This sliding bar fetches one thread from each warp sheet and draws the pair back to be knotted. Places are from a fixed 5.96 mm stud on the bar's middle line, at rest.

- Stroke: 22.5 mm forward, in a guide 3.2 wide and 12.2 high, 16 to 28 ahead. The guide is open at one side until the bar is in.
- Threads: 89 ahead, 3 above and below. Pass them by 6.
- Two feelers, 29.2 ahead, 5.2 above and below, block the bar if a thread is missing, against 23 N.
- A lever heel pushes it back, 52 behind, 11 to 12.5 up. A 22 N link spring pulls it forward against the heel, from 93 behind, 19.5 up. The spring is 5 thick; its front end, on the lever, starts 48 behind, 19.5 up, and dips to 17.9 up in mid-stroke.
- Pawl: pivot 43 behind, 9.5 down; rest pin 34 behind, 4 down; spring pin 61 behind, 1.5 down.
- At full stroke a 3 mm pin must stand 7.9 behind, 2.3 up, to stop a star wheel.

600 strokes a minute, lint, daily oil. 300 a year.

Barbs, shoulders, lug and post lie in one plane, so the feeder is a single 3 mm plate of C45, laser cut, with the exact holes and the edges that slide on stud, guide and heel finished afterwards. The threads bend over the edges of nose and barbs, so these are rounded by 0.3 mm and polished.

The pointed nose enters between the threads and spreads them over two barbs, whose rounded crests stand 9 mm from the middle line. At full stroke the crests are 95.4 mm ahead of the stud, 6 past the threads. The barbs' rear faces lean over, so the threads slide down to the 4.5 mm root and stay there on the way back.

Shoulders 28.7 mm ahead, 0.8 mm high, meet the feelers. If one feeler takes all 23 N, the pressure is 23 / (0.8 x 3) = 10 MPa. Behind them the bar is 12 mm high, so the guide always holds its full height.

A 6 mm slot slides on the stud and ends the travel at 23 mm. It leaves 3 mm of metal above and below.

At the rear stand the lug for the heel and a post for the link spring. At the post's foot, 23 N x 13.5 mm gives about 14 MPa.

The lug is 14.5 mm high. In mid-stroke the link spring's middle line dips to 18 mm up above it, so the coils come down to 18 - 2.5 = 15.5 mm and clear the lug by 1 mm; on a lug 16.5 mm high they would rub by 1 mm. Its flat face reaches 13.5 mm, still above the heel's 12.5.

The part in OpenSCAD (millimetres):

```openscad
// Feeder bar.
//
// Its barbs draw the two threads back. The link spring holds its lug against the lever, and the thread feelers catch its shoulders.
// At the end of the stroke its pin stands in the way of the star wheel's next tooth, so that the wheel can't overrun.
// At rest the stud stands at y = 72, z = 0. Forward is -y, and up is +z.

$fn = 96;

MID_Z = 82;
PIN_D = 6;
LEVER_T = 3;
LIGHT_SPRING_SPAN = 18;
LINK_SPRING_SPAN = 45;
HOOK_HOLE = 1.5;
STAR_AT = [72, 82];
FEEDER_STROKE = 23;
FEEDER_SHOULDER_Y = 43.3;
FEEDER_POINT_Y = -19.5;
FEEDER_BARB = [[-0.9, 9.4, 0.3], [-3.2, 4.5, 0.3], [8, 4.5, 0]];  // heights from the middle plane; the crests go 6 past the threads
FEEDER_SHANK = 5.2;
STAR_STOP = [102.4, 84.3];  // a pin on the feeder: it stops the star wheel at 51 degrees
LEASE_PAWL_AT = [115, 72.5];

FEEDER_TIP = [120, 94.5];
LINK_HOLE = [120, 101.5];
FEEDER_SLOT = [[STAR_AT[0] - 0.3, 0], [STAR_AT[0] + FEEDER_STROKE, 0]];

lug = FEEDER_TIP[0] + 4;
post = LINK_HOLE[0] + LINK_SPRING_SPAN;
pawl = LEASE_PAWL_AT - [0, MID_Z];
stop = STAR_STOP - [0, MID_Z];

half = concat(FEEDER_BARB, [
    [11, FEEDER_SHANK, 0],
    [FEEDER_SHOULDER_Y, FEEDER_SHANK, 0],
    [FEEDER_SHOULDER_Y, 6, 0]
]);
rear = [
    [lug, 6, 0], [lug, 14.5, 1], [lug + 5, 14.5, 2], [lug + 6, 6, 2],  // the link spring's coils dip to 15.5 above the lug
    [post - 3, 6, 2], [post - 2, 22, 1.5], [post + 3, 22, 2], [post + 4, -6, 3]
];
other_half = [for (i = [len(half) - 1 : -1 : 0]) [half[i][0], -half[i][1], half[i][2]]];

function flat(p) = [p[0], p[1]];
function unit(v) = v / norm(v);

// The points of one corner (u, v, radius), rounded between its neighbours.
function turn(before, here, after) =
    here[2] <= 0 ? [flat(here)] :
    let (
        p = flat(here),
        r = here[2],
        a = unit(flat(before) - p),
        b = unit(flat(after) - p),
        half_angle = acos(a * b) / 2,
        centre = p + unit(a + b) * r / sin(half_angle),
        from = p + a * r / tan(half_angle) - centre,
        start = atan2(from[1], from[0]),
        sweep = (cross(-a, b) > 0 ? 1 : -1) * (180 - 2 * half_angle),
        steps = max(2, ceil($fn * abs(sweep) / 360))
    )
    [for (i = [0 : steps])
        let (angle = start + sweep * i / steps)
        centre + r * [cos(angle), sin(angle)]];

// A closed profile through corners (u, v, radius).
module outline(corners) {
    n = len(corners);
    polygon([for (i = [0 : n - 1])
        each turn(corners[(i + n - 1) % n], corners[i], corners[(i + 1) % n])]);
}

// Two bosses (u, v, radius), joined by their tangents.
module web(a, b) {
    hull()
        for (boss = [a, b])
            translate(flat(boss)) circle(r = boss[2]);
}

module holes(d, places) {
    for (place = places)
        translate(place) circle(d = d);
}

// Extrudes a (y, z) profile along X, about the middle plane.
module plate(t = LEVER_T) {
    rotate([90, 0, 90])
        linear_extrude(height = t, center = true)
            children();
}

module feeder_bar() {
    plate()
        difference() {
            union() {
                outline(concat([[FEEDER_POINT_Y, 0, 1]], half, rear, other_half));
                web([pawl[0], pawl[1], 3.5], [pawl[0], -3, 5]);
            }
            web([FEEDER_SLOT[0][0], FEEDER_SLOT[0][1], PIN_D / 2],
                [FEEDER_SLOT[1][0], FEEDER_SLOT[1][1], PIN_D / 2]);
            holes(3, [pawl, stop]);
            holes(2, [pawl + [-9, 4 + 1.5], pawl + [LIGHT_SPRING_SPAN, 8]]);
            holes(HOOK_HOLE, [[post, LINK_HOLE[1] - MID_Z]]);
        }
}

feeder_bar();
```
